This plate carries a clamping pad up and down inside a blanking tool. Measure from its centre and underside.

It slides on four hardened pillars of 24.92 at (±95, -95), (95, 95) and (-92, 95); play of a tenth does no harm. A 49.89 punch passes through the middle.

Four coil springs, 19.2 in diameter, stand on top at (±53, ±53), each pushing with 970 to 1,100 N. Two shoulder bolts at (±85, 0) hold the plate up against them. Their 20 mm shoulders seat on its top, and their M16 ends are 22 long.

The pad, 110 x 88, is fixed below by M8 screws at (±41, ±28) that reach 10.8 in, and up to 1.5 more as the pad is ground thinner. Its 10 mm dowels stand 12 up at (±41, 6). The tool makes 60 strokes a minute and is oiled once a shift. We need ten plates a year.

The bolts' 22 mm threads settle the thickness: at 25 mm they stay inside the plate. At 250 square, 17.5 mm remain outside the pillar bores.

The worst bending comes when the pad clamps. Two springs a side push with 2,200 N, 53 mm from the middle. Across the middle, 167 mm wide beside the bore and the bolt holes, that is at most 117,000 / 17,400 = 7 MPa, even if the pad pushed back only at the centre.

The pillar bores are plain 25 H7. With 0.08 mm of play allowed, bushes would add cost for nothing, and C45 wears better than mild steel. The centre bore is 51, clear of the punch.

Pockets 20 wide and 3.5 deep keep the springs in place. The M8 holes are 18 deep and the dowel holes 14, which leaves room for the pad to get thinner.

The plate is sawn, ground and milled. Pillar bores and dowel holes are made from below in one set-up, so the pad lines up with the pillars.

The part in build123d (millimetres):

```python
"""Stripper."""

from build123d import *

DOWEL_D = 10
DOWEL_HOLE_DEEP = 14
PAD_DOWEL_Y = 6
PLATE, PLATE_T, PILLAR_AT = 250, 25, 95
PILLAR_OFFSET = 3  # of one pillar, so that the upper half goes on one way only
POST_D = 25
BOLT_X = 85
SPRING_AT = 53
BOLT_M = 16
STRIPPER_BORE_D = 51
PAD_M = 8
PAD_SCREW_X = 41
PAD_SCREW_Y = 28
PAD_TAP_DEEP = 18
POCKET_D, POCKET_DEEP = 20, 3.5


def four(x, y):
    return [(-x, -y), (x, -y), (x, y), (-x, y)]


PILLARS = [*four(PILLAR_AT, PILLAR_AT)[:3], (PILLAR_OFFSET - PILLAR_AT, PILLAR_AT)]
PAD_SCREWS = four(PAD_SCREW_X, PAD_SCREW_Y)
PAD_DOWELS = [(-PAD_SCREW_X, PAD_DOWEL_Y), (PAD_SCREW_X, PAD_DOWEL_Y)]
SPRINGS = four(SPRING_AT, SPRING_AT)
BOLTS = [(-BOLT_X, 0), (BOLT_X, 0)]
UP = (Align.CENTER, Align.CENTER, Align.MIN)


def from_top(z, points):
    return [Pos(x, y, z) for x, y in points]


def from_below(points):
    return [Pos(x, y) * Rot(180, 0, 0) for x, y in points]


with BuildPart() as stripper:
    Box(PLATE, PLATE, PLATE_T, align=UP)
    Hole(STRIPPER_BORE_D / 2)
    with Locations(PILLARS):
        Hole(POST_D / 2)
    with Locations(BOLTS):
        Hole(BOLT_M / 2)
    with Locations(from_top(PLATE_T, SPRINGS)):
        Hole(POCKET_D / 2, POCKET_DEEP)
    with Locations(from_below(PAD_SCREWS)):
        Hole(PAD_M / 2, PAD_TAP_DEEP)
    with Locations(from_below(PAD_DOWELS)):
        Hole(DOWEL_D / 2, DOWEL_HOLE_DEEP)

result = stripper.part
```
